Each drive wheel of a hospital robot turns on a hub, 25.01 mm in diameter, pressed into two 6805 ball bearings that stand 5 mm apart. We need the piece that keeps their inner rings as far apart as a stationary ring, of 32 mm bore, keeps the outer ones. The inner rings' faces end at 28.8 mm diameter. Pressing the hub in puts up to 2 kN through the piece; afterwards it turns with the hub at 90 rpm, shut in between the bearings. We build 600 wheels a year.

The length is what matters: if it differs from the stationary ring's, the bearings are loaded against each other. So this is a plain ring, turned from 6061 tube, parted off and faced to the same 5 mm as its partner.

The 25.2 mm bore slides over the hub with 0.19 mm of play, since the bearings do the centring. The outside is 28.5 mm. That keeps it on the inner rings' faces and leaves 1.75 mm all round to the stationary ring.

Chamfers of 0.3 mm keep burrs off the bearing faces. They leave a contact face from 25.8 to 27.9 mm, or 89 mm², so 2 kN presses with 23 MPa. Aluminium carries that easily.

CAD program (build123d, mm):

```python
"""Hub spacer."""

from build123d import *

def outline(points, plane=Plane.XY):
    """A closed sketch through (u, v) or, where the corner is rounded, (u, v, radius)."""
    with BuildSketch(plane) as shape:
        with BuildLine():
            Polyline([point[:2] for point in points], close=True)
        make_face()
        for u, v, *radius in points:
            if radius:
                fillet(shape.vertices().sort_by_distance((u, v, 0))[0], radius[0])
    return shape.sketch


def turned(section, mode=Mode.ADD):
    revolve(outline(section, Plane.XZ), Axis.Z, mode=mode)


def stepped(steps, bore, lead_in=0.5):
    """The section of a turned piece from its steps (diameter, from, to), with a lead-in on every outer corner and on the bore."""
    section = [(bore / 2, steps[0][1] + lead_in), (bore / 2 + lead_in, steps[0][1])]
    sizes = [0, *(d for d, _, _ in steps), 0]
    for (d, z0, z1), before, after in zip(steps, sizes, sizes[2:]):
        section += [(d / 2 - lead_in, z0), (d / 2, z0 + lead_in)] if d > before else [(d / 2, z0)]
        section += [(d / 2, z1 - lead_in), (d / 2 - lead_in, z1)] if d > after else [(d / 2, z1)]
    return [*section, (bore / 2 + lead_in, steps[-1][2]), (bore / 2, steps[-1][2] - lead_in)]


SPACER_Z = (10, 15)
INNER_SPACER = (28.5, 25.2)


def ring_spacer(outside, bore):
    with BuildPart() as spacer:
        turned(stepped([(outside, *SPACER_Z)], bore, 0.3))
    return spacer.part


result = ring_spacer(*INNER_SPACER)
```
